Behind a subsoiler's box beam, this wall closes the gap between the centre shank's sleeve and an outer one. The sleeves' facing sides are parallel to the direction of travel, 32 and 730 mm from the machine's centreline, while the wall runs at 13.5° to the line across the machine. It stands against the rear edges of two 12 mm decks whose outer faces are 100 mm apart. The box is 310 mm deep, and a stone on the outer shank twists it with 31 kN m. Yearly need: 600, painted, for work in wet soil.

Without this wall the wing would be an open channel, with little resistance to twist. Closed, the cell measures about 300 × 88 mm between mid-planes, so 31 kN m gives a shear flow of 31,000,000/(2 × 300 × 88) = 590 N/mm. In 10 mm plate that is 59 MPa, well within S355.

The wall is 100 × 10 mm flat bar, sawn at 13.5° at both ends. The cuts are parallel, so both ends lie flat on the sleeves; each long face measures 718 mm. The two long edges that meet the decks have 6 mm bevels at 45° for the seams, which are welded from outside because the box is closed by then.

CAD program (CadQuery, mm):

```python
"""Rear wall.

x runs along the wing, at 13.5 degrees to the line across the machine, and y square to it, rearward from the box's front face.
The origin is on the machine's centreline, midway between the decks.
"""

import math
import cadquery as cq

SWEEP, BOX_W, BOX_H = 13.5, 310, 100
WALL_T = 10
WELD_BEVEL = 6
PLATE_T = 15
SHANK_X = 762
SHANK_T = 32
SLEEVE_GAP = SHANK_T + 2
SLEEVE_GRIP = SLEEVE_GAP + 2 * PLATE_T


def cos(angle):
    return math.cos(math.radians(angle))


def tan(angle):
    return math.tan(math.radians(angle))


def wing_strip(front, rear, start, end):
    """Corners of a strip along a wing; start and end are measured across the machine from its centreline."""
    inner = [(start / cos(SWEEP) + w * tan(SWEEP), w) for w in (front, rear)]
    outer = [(end / cos(SWEEP) + w * tan(SWEEP), w) for w in (front, rear)]
    return [inner[0], *outer, inner[1]]


REAR_WALL = wing_strip(BOX_W - WALL_T, BOX_W, SLEEVE_GRIP / 2, SHANK_X - SLEEVE_GRIP / 2)

result = (
    cq.Workplane("XY")
    .polyline(REAR_WALL)
    .close()
    .extrude(BOX_H / 2, both=True)
    .edges("|X and <Y")
    .chamfer(WELD_BEVEL)
)
```
